- Edge member of an open cradle that carries a 15 kg submersible under a catamaran. One runs along the top and one along the bottom of each side.
- Each side is a 2 mm aluminium mesh panel, 720 mm long. The rail is welded along its outer face and must stand out past both ends.
- One lower rail holds an acoustic sensor in its front end: spigot 35.8 mm, 40 mm long. The sensor's 6 mm cable leaves at the rear end.
- The other open ends take push-in plugs.
- A tether and the submersible rub past: no sharp edges along the length.
- Under salt water at every launch.
- 80 a year.

The sensor's spigot sets the section: 35.8 mm needs a bore of 36 mm, which 40 x 2 mm tube has. Being round, it gives tether and submersible no edge to catch on, and its hollow protects the sensor's cable over the whole length.

6061-T6 welds to the aluminium panel. The 2 mm wall matches the mesh, so both heat alike under the torch.

At 830 mm the rail is 110 mm longer than the panel. Standing out by roughly 50 mm at each end, it takes knocks before the mesh does, and leaves the ends free for plugs and sensor. Both ends are sawn square and there are no holes, so the same piece fits all four places.

The model, in build123d:

```python
"""Cradle rail."""

from math import cos, radians, sin
from build123d import *

CRADLE_RAIL_D = 40
CRADLE_RAIL_X = (-2010, -1180)
BOTH = (-1, 1)


def sawn(length, w, h=None, wall=0, mitres=(0, 0)):
    """A length of round (no h) or rectangular stock along X about the origin; a mitre lengthens its +Y side."""
    with BuildSketch(Plane.YZ) as section:
        for less, mode in [(0, Mode.ADD)] + [(2 * wall, Mode.SUBTRACT)] * bool(wall):
            Rectangle(w - less, h - less, mode=mode) if h else Circle((w - less) / 2, mode=mode)
    extrude(section.sketch, length / 2 + w, both=True)
    for s, mitre in zip(BOTH, mitres):
        split(bisect_by=Plane((s * length / 2, 0, 0), z_dir=(-s * cos(radians(mitre)), sin(radians(mitre)), 0)))


length = CRADLE_RAIL_X[1] - CRADLE_RAIL_X[0]

with BuildPart() as tube:
    sawn(length, CRADLE_RAIL_D, wall=2)

result = tube.part
```
